This part closes the back of a robot's head and comes off when the battery is changed. Yearly need: 300.

Work from the centre of the opening, in the plane of the joint, in mm. The head is a box 45 wide and 43 high with all edges rounded at R9.5. Its rearmost face lies 4.2 behind the joint, and the cover should continue that shape.

The opening is 39.2 × 37.2 with R6.6 corners. A boss stands in each corner, level with the joint, and runs out to the side wall; the bosses' inner sides are at ±14 across and ±10.7 up, their outer ones at ±15.7 up. Each has a 1.6 hole, 6 deep, at ±16.5 across and ±13.2 up. The head's floor thickens from 2.8 ahead of the joint.

A 2.4 GHz antenna inside radiates through the cover, and wires loop close behind the opening. Expect a hand's squeeze and falls from a desk.

A radio behind the cover rules out metal. This is a PLA filament print, 1.4 mm thick, printed on its back with the lips up and supports under the rounding.

The outside follows the head's R9.5. Carried right to the joint, that curve would end in a sharp edge, so the rim is cut straight for the last 0.8 mm.

A lip runs along each side of the opening, 1.2 mm thick and 2.4 long, with 0.2 of play. The lips place the cover and keep a squeezed wall from sliding past it. They stop short of the corners, at the sides to clear the bosses by 0.3 and at top and bottom to clear the opening's rounding, and end 0.4 before the thick floor.

The middle is hollow for the wires, while the corners stay solid for four 2 × 6 tapping screws. Their heads sit in 4.3 mm bores over 1 mm of plastic, which leaves 5 mm of thread in each boss.

CAD program (build123d, mm):

```python
"""Head cover. The origin is the head's centre, 18.8 ahead of the joint; y runs to the back and z up."""

from functools import cache
from build123d import *

SIDES = (-1, 1)
WALL = 1.4
MOUTH = 0.3
HEAD_W, HEAD_D, HEAD_H, HEAD_R = 45, 46, 43, 9.5
SEAM_Y = 18.8  # the cover's seam lies in the rear rounding
HATCH_W, HATCH_H, HATCH_R = 39.2, 37.2, 6.6
LIP_T, LIP_L, LIP_PLAY, RIM_W = 1.2, 2.4, 0.2, 0.7  # the cover's lips and its blunt rim
BOSS_X = 16.5
BOSS_Z = 13.2
CLEAR_D = 2.4
SINK_D = 4.3
SINK_FLOOR = 1
WING_H = 20.8
TAB_W = 27.4
CORNERS = [(x * BOSS_X, z * BOSS_Z) for x in SIDES for z in SIDES]


def rearward(y, z=0):
    """A plane across the figure, seen from behind: its z points to the back."""
    return Plane((0, y, z), x_dir=(-1, 0, 0), z_dir=(0, 1, 0))


def cross_outline(width, height):
    """A rectangle whose corners are cut out to pass the head's bosses."""
    with BuildSketch() as outline:
        Rectangle(width, WING_H)
        Rectangle(TAB_W, height)
    return outline.sketch


@cache
def head_skin(wall=0):
    with BuildPart() as skin:
        Box(HEAD_W - 2 * wall, HEAD_D - 2 * wall, HEAD_H - 2 * wall)
        fillet(skin.edges(), HEAD_R - wall)
    return skin.part


lips = cross_outline(HATCH_W - 2 * LIP_PLAY, HATCH_H - 2 * LIP_PLAY)
inside = cross_outline(HATCH_W - 2 * (LIP_PLAY + LIP_T), HATCH_H - 2 * (LIP_PLAY + LIP_T))
with BuildPart() as cover:
    add(head_skin())
    with BuildSketch(rearward(SEAM_Y)):
        RectangleRounded(HATCH_W + 2 * RIM_W, HATCH_H + 2 * RIM_W, HATCH_R + RIM_W)
    extrude(amount=HEAD_R, mode=Mode.INTERSECT)
    # hollow, but for the corners
    with BuildPart(mode=Mode.SUBTRACT):
        with BuildSketch(rearward(SEAM_Y)):
            add(inside)
        extrude(amount=HEAD_D / 2 - SEAM_Y)
        add(head_skin(WALL), mode=Mode.INTERSECT)
    # a lip along each side
    with BuildSketch(rearward(SEAM_Y)):
        add(lips)
        add(inside, mode=Mode.SUBTRACT)
    extrude(amount=-LIP_L)
    chamfer(cover.edges().group_by(Axis.Y)[0], MOUTH)
    with Locations(rearward(HEAD_D / 2)):
        with Locations(*CORNERS):
            CounterBoreHole(CLEAR_D / 2, SINK_D / 2, HEAD_D / 2 - SEAM_Y - SINK_FLOOR, HEAD_D / 2 - SEAM_Y)

result = cover.part
```
